This cover goes over the top and sides of a vacuum oven's insulated chamber, keeping the mineral wool, 374 mm wide and high, out of the cooling air that rises round it. Measured from the chamber's axis and the casing's mid-length, a floor pan 374 mm wide outside comes up to 116 mm below the axis, with rivets 125 mm below it at the middle and 135 mm to front and rear; end covers, 375.5 mm square inside with inner faces 346.8 mm apart, lap over the ends and have rivets 10 mm inside those faces, 125 mm each side of the axis on the top and both sides. The cabinet's inner faces are 216 mm from the axis at the sides and top, most of that gap is needed for air, and 600 covers are made a year.

One folded sheet covers three sides without a seam on top. It is 0.76 mm 5052, laser-cut and left bright, since bare aluminium radiates little heat to the cabinet. It carries only itself and the end covers, the rear one with the thermal cutout and some clipped wiring, all of it light, so thin sheet will do. At 375.5 mm outside it leaves 28 mm for air.

The sides are 321.8 mm deep and lap the floor pan by 18 mm, with the rivets in the middle of the lap. They don't go right down because of the second bend: the first side then swings toward the brake's ram and ends (375.5 - 321.8)/√2 = 38 mm from the punch's plane. A side as deep as the hood is wide would reach that plane and strike the ram.

The length is 342.8 mm, 2 mm short of each end cover's inner face, which clears the covers' inside bends. All eighteen rivet holes are 3.3 mm. They lie toward the casing's corners, where the rounded wrap of wool leaves room for the rivets' tails.

The model, in FreeCAD:

```python
"""Jacket hood. Top and sides; its middle is z = 0.

x runs across, y up from the chamber's axis and z to the rear; REAR and UP below are only names for the x and z directions.
"""

import FreeCAD as App
import Part
from FreeCAD import Vector

REAR = Vector(1, 0, 0)
UP = Vector(0, 0, 1)
SIDES = (-1, 1)
THIN = 0.76
RIVET_HOLE = 3.3
CHAMBER_X = 96
CHAMBER_L = 305
WALL = 4.76
CHAMBER_END = CHAMBER_X + CHAMBER_L
CHAMBER_BACK = CHAMBER_END + WALL
RIB_X = 124
BLANKET = 25
REAR_BLANKET = 20
JACKET, JACKET_LAP, JACKET_SET_BACK = 374, 18, 2  # inside, the overlap at its seams, and room for the end pans' bends
JACKET_X, JACKET_END = RIB_X - BLANKET, CHAMBER_BACK + 2 * REAR_BLANKET
JACKET_L, JACKET_OUT = JACKET_END - JACKET_X, JACKET + 2 * THIN
RIVET_OUT = 125
RIVET_IN = 10
SEAM_PITCH = 135
HOOD_H = JACKET_OUT / 2 + RIVET_OUT + JACKET_LAP / 2  # a deeper hood would not clear the brake's ram


def channel(wide, deep, t, length):
    """A bent U that opens toward -y, with its outside top at y = wide / 2 and its middle at z = 0."""
    x, top = wide / 2, wide / 2
    low = top - deep
    points = [(-x, low), (-x, top), (x, top), (x, low),
              (x - t, low), (x - t, top - t), (t - x, top - t), (t - x, low)]
    corners = [Vector(px, py, -length / 2) for px, py in points]
    sheet = Part.Face(Part.makePolygon(corners + corners[:1])).extrude(UP * length)
    for y, radius in ((top, 2 * t), (top - t, t)):
        bends = [e for e in sheet.Edges
                 if abs(e.CenterOfMass.y - y) < 0.01 and abs(e.CenterOfMass.z) < 0.01]
        sheet = sheet.makeFillet(radius, bends)
    return sheet


# each rivet is its place on the outside and the way it faces
SEAM_RIVETS = [(Vector(s * JACKET_OUT / 2, -RIVET_OUT, k * SEAM_PITCH), REAR * s) for s in SIDES for k in (-1, 0, 1)]


def rim_rivets(z):
    """The places of an end pan's rivets on the hood: two each in its right side, top and left side."""
    turns = [App.Rotation(UP, angle) for angle in (180, 90, 0)]
    return [(turn.multVec(Vector(JACKET_OUT / 2, s * RIVET_OUT, z)), turn.multVec(REAR)) for turn in turns for s in SIDES]


hood = channel(JACKET_OUT, HOOD_H, THIN, JACKET_L - 2 * JACKET_SET_BACK)
rivets = SEAM_RIVETS + [rivet for s in SIDES for rivet in rim_rivets(s * (JACKET_L / 2 - RIVET_IN))]
holes = [Part.makeCylinder(RIVET_HOLE / 2, 4 * THIN, place - way * (2 * THIN), way) for place, way in rivets]

result = hood.cut(holes)
Part.show(result)
```
